- A robot's upper arm swings in a fork. This part is the pivot on one side, and an 18 mm cable bundle passes through the middle of it.
- Datum: the flange seat on the outside of the fork's cheek, z = 0; the arm lies toward −z.
- Cheek: 8 mm thick, 64 mm H7 bore, four M4 threads on a 73 mm circle at 45°. The seat is recessed to 83 mm diameter.
- Arm: a 60 × 78 × 10 mm bearing, fixed in the arm from z = −9 to −19. It must be free to shift endwise, because a reducer on the other side locates the arm.
- The joint turns 235°, and the cables bend and rub at both mouths.
- Radial load: about 9.5 kN if the base runs into its end stop.
- 500 a year, fitted from outside after the arm is in place.

It has to slide in through the cheek after the arm is in place, so the diameters step down toward the tip: an 82 mm flange, a 63.96 mm pilot and a 59.97 mm journal. All are round and lie on one axis, which makes it a turned part. I start from hollow C45 bar, since most of the middle is air, and grind the journal.

The journal's shoulder stands at z = −8.5, 0.5 mm short of the bearing. With 0.03 mm of play on the diameter, the inner ring can slide and doesn't pull against the reducer.

The bore is 54 mm, which leaves the 18 mm bundle plenty of room to swing as it bends. Both mouths must spare the cable jackets. A 1 mm chamfer at 45° would leave two edges at each mouth to chafe the cables as the joint turns, so both mouths have smooth 2 mm radii; at the tip that still leaves a flat of about 0.5 mm inside the outer chamfer. The 3 mm wall has 534 mm² of section, so 9.5 kN gives a peak shear of about 36 MPa. The flange is 3 mm thick, with four 4.5 mm holes.

The model, in build123d:

```python
"""Shoulder stub."""

import math
from typing import NamedTuple
from build123d import *

AXIS = (0, 0)
LEAD_IN = 0.5
PITCH, FINE_PITCH = {3: 0.5, 4: 0.7, 5: 0.8, 8: 1.25, 10: 1.5, 16: 1.5}, 1  # thread pitches by size, and a fine one; this part has no threads
CLEARANCE = {3: 3.4, 4: 4.5, 5: 5.5, 10: 11}
SLIP = 0.04
FLOAT = 0.03
END_FLOAT = 0.5  # between a support bearing and the shoulder of its journal
UP, DOWN = (Align.CENTER, Align.CENTER, Align.MIN), (Align.CENTER, Align.CENTER, Align.MAX)


def circle_of(centre, pcd, count, first=0):
    """The places on a bolt circle."""
    turns = [math.radians(first + 360 * k / count) for k in range(count)]
    return [(centre[0] + pcd / 2 * math.cos(t), centre[1] + pcd / 2 * math.sin(t)) for t in turns]


def spot(up, place, level, tilt=0):
    """A frame whose z points the way "up", at a level on that axis and a place on the two other axes."""
    normal, k = [0, 0, 0], "XYZ".index(up[1])
    origin = [*place[:k], level, *place[k:]]
    normal[k] = int(up[0] + "1")
    return Rot(0, tilt, 0) * Plane(origin, x_dir=(1, 0, 0) if k else (0, 1, 0), z_dir=normal).location


J2_BEARING = (60, 78, 10)
CHEEK_FLOOR = 8
STUB_FLANGE = 3
STUB_LIP = 9
STUB_WALL = 3
MOUTH_R = 2  # both mouths of the bore, where the cables bend and rub


def sector(r, width, span, corner):
    """A piece of a ring of mean radius r, with round corners and its middle on +x."""
    inner, outer = ([Vector(radius, 0).rotate(Axis.Z, side * span / 2) for side in (-1, 0, 1)] for radius in (r - width / 2, r + width / 2))
    face = Face(Wire([Edge.make_three_point_arc(*outer), Edge.make_line(outer[2], inner[2]), Edge.make_three_point_arc(*inner[::-1]), Edge.make_line(inner[0], outer[0])]))
    return face.fillet_2d(corner, face.vertices())


def lathed(*points):
    """A half section through points (radius, z), to revolve about z."""
    return Face(Wire.make_polygon([(r, 0, z) for r, z in points]))


class Cut(NamedTuple):
    """A machined feature, made from the side "up" at each of its places, from the level top to the level floor.

    face: all above the floor. pocket: size is length, width, corner. ring: size is inner and outer diameter. fan: the lower half of a ring.
    arc: size is mean radius, width, span, corner, and the angle of its middle.
    bore, seat (H7, with a lead-in), drill, ream, spot (flat bottom), sink (90 degrees): size is the diameter.
    tap: blind, threaded to the floor and drilled three pitches on. thread: tapped through.
    """
    kind: str
    note: str
    up: str
    places: list
    size: object
    top: float
    floor: float
    tilt: float = 0
    fine: bool = False

    @property
    def pitch(self):
        return FINE_PITCH if self.fine else PITCH[self.size]

    @property
    def depth(self):
        return abs(self.top - self.floor)


def cutter(cut):
    """What a feature takes away, with its mouth on z = 0."""
    with BuildPart() as tool:
        if cut.kind == "face":
            Box(1000, 1000, cut.depth, align=DOWN)
            Box(1000, 1000, 20, align=UP)
        elif cut.kind == "pocket":
            with BuildSketch():
                RectangleRounded(*cut.size)
            extrude(amount=-cut.depth)
        elif cut.kind == "arc":
            extrude(Rot(0, 0, cut.size[4]) * sector(*cut.size[:4]), amount=cut.depth, dir=(0, 0, -1))
        elif cut.kind in ("ring", "fan"):
            Cylinder(cut.size[1] / 2, cut.depth, align=DOWN)
            Hole(cut.size[0] / 2)
        elif cut.kind == "sink":
            Cone(cut.size / 2 - cut.depth, cut.size / 2, cut.depth, align=DOWN)
        else:
            Cylinder(cut.size / 2, cut.depth, align=DOWN)
        if cut.kind == "fan":
            split(bisect_by=Plane.XZ, keep=Keep.TOP if cut.up == "-Y" else Keep.BOTTOM)
        if cut.kind == "seat":
            Cone(cut.size / 2, cut.size / 2 + LEAD_IN, LEAD_IN, align=DOWN)
        if cut.kind == "tap":
            Cylinder((cut.size - cut.pitch) / 2, cut.depth + 3 * cut.pitch, align=DOWN)
    return tool.part


def machine(cuts):
    """Takes the features off the part that is being built, one after the other."""
    for cut in cuts:
        tool = cutter(cut)
        with Locations(*[spot(cut.up, place, cut.top, cut.tilt) for place in cut.places]):
            add(tool, mode=Mode.SUBTRACT, clean=False)


def stub_pilot(bearing):
    return bearing[0] + 4


def stub_screws(bearing, centre):
    return circle_of(centre, stub_pilot(bearing) + STUB_LIP, 4, 45)


def stub_outside(bearing):
    """The outside of a stub from its tip to its flange, as (radius, z)."""
    journal, pilot, shoulder = (bearing[0] - FLOAT) / 2, (stub_pilot(bearing) - SLIP) / 2, END_FLOAT - CHEEK_FLOOR - 1
    tip, rim = shoulder - END_FLOAT - bearing[2], stub_pilot(bearing) / 2 + STUB_LIP
    return [(journal - LEAD_IN, tip), (journal, tip + LEAD_IN), (journal, shoulder), (pilot - LEAD_IN, shoulder), (pilot, shoulder + LEAD_IN),
            (pilot, 0), (rim, 0), (rim, STUB_FLANGE)]


def stub_cuts(bearing):
    return [Cut("drill", "flange screws", "+Z", stub_screws(bearing, AXIS), CLEARANCE[4], STUB_FLANGE, 0)]


bearing = J2_BEARING

outside, bore_r = stub_outside(bearing), bearing[0] / 2 - STUB_WALL
with BuildPart() as stub:
    revolve(lathed(*outside, (bore_r, STUB_FLANGE), (bore_r, outside[0][1])), Axis.Z)
    fillet(stub.edges().filter_by(GeomType.CIRCLE).group_by(SortBy.RADIUS)[0], MOUTH_R)
    machine(stub_cuts(bearing))

result = stub.part
```
